Four equal rails run across the top of a compressor cabinet's cage. Two hold the lid at its front and rear; two hang the cooler between them.

- Need: 1,600 a year.
- The cage's members to left and right are 550 mm apart.
- Lid: it rests on the end rails, with M6 screws from above, 230 mm to each side of the middle. At the front they screw into the rail; at the rear they pass through to the panel below.
- Cooler: its flanges, 30 mm wide, lie 20 mm below the lid. They have holes for M6 screws from below, 230 mm to each side and 14 mm from the flange's outer edge. All these screws must go in with one spanner, from one side.
- Warm air above the cooler must not escape under the lid to front or rear. To left and right, foam strips hold it back.
- Load: cooler with its oil, fan, shroud and fittings, estimated at 23 kg on four screws, so 56 N each.

Both jobs need a flat face for M6 screws, and the cooler also needs a wall up to the lid. An angle does both. It is 2 mm S235, laser cut, folded once and welded in at its ends, 550 mm long.

The 30 mm flange covers the cooler's flange. The other leg is 20 mm high: with the rail upside down it fills the height between cooler and lid and holds back the warm air. The right way up, the same angle carries the lid.

Two 8.7 mm holes, 230 mm from the middle and 14 mm from the heel, take clinch nuts, so no second spanner is needed behind. At the rear they stay empty and the M6 screws pass through.

Each screw of the cooler acts 45 mm from a rail's end: 56 × 45 = 2,520 N·mm. At the hole the angle has a section modulus of about 204 mm³, so it bears 12 MPa.

CAD program (build123d, mm):

```python
"""Cross rail. An angle with its heel on the x axis: two carry the lid, two upside down the cooler."""

from build123d import *

X = Vector(1, 0, 0)
Y = Vector(0, 1, 0)
Z = Vector(0, 0, 1)
SIDES = (1, -1)
CLINCH_HOLE = {4: 5.4, 6: 8.7}
FRAME_W = 620
FRAME_T = 2
SCREW_X = 230
POST_W = 35
RAIL_L = FRAME_W - 2 * POST_W
RAIL_W = 30
RAIL_H = 20
RAIL_HOLE = 14


def seat(at, way=Z, across=None):
    """The place whose z axis points along way, and whose x axis along across."""
    way = Vector(way)
    return Location(Plane(origin=at, z_dir=way, x_dir=across or (Y if abs(way.X) > 0.5 else X - way * way.X)))


def rod(d, at, way, length, mode=Mode.ADD):
    """A cylinder from a point, or from each of a list of points."""
    with Locations(*[seat(p, way) for p in (at if isinstance(at, list) else [at])]):
        Cylinder(d / 2, length, align=(Align.CENTER, Align.CENTER, Align.MIN), mode=mode)


def drill(d, at, way, depth):
    rod(d, at, way, depth, Mode.SUBTRACT)


def folded(line, t, plane, length, r=None):
    """Bent sheet, centred on the plane: line is one face of it, the metal lies to its left, r is the inside radius."""
    r, face = r or t, [Vector(p) for p in line]
    ways = [(b - a).normalized() for a, b in zip(face, face[1:])]
    lefts = [Z.cross(w) for w in (ways[0], *ways, ways[-1])]
    back = [p + (a + b) * (t / (1 + a.dot(b))) for p, a, b in zip(face, lefts, lefts[1:])]
    with BuildSketch(plane) as section:
        Polygon(*face, *back[::-1], align=None)
        for k in range(1, len(face) - 1):
            inner, outer = (back[k], face[k]) if ways[k - 1].cross(ways[k]).Z > 0 else (face[k], back[k])
            for corner, radius in ((inner, r), (outer, r + t)):
                fillet(section.vertices().sort_by_distance(corner)[0], radius)
    extrude(section.sketch, length / 2, both=True)


with BuildPart() as rail:
    folded([(RAIL_W, 0), (0, 0), (0, -RAIL_H)], FRAME_T, Plane.YZ, RAIL_L)
    drill(CLINCH_HOLE[6], [(s * SCREW_X, RAIL_HOLE, 0) for s in SIDES], -Z, FRAME_T)

result = rail.part
```
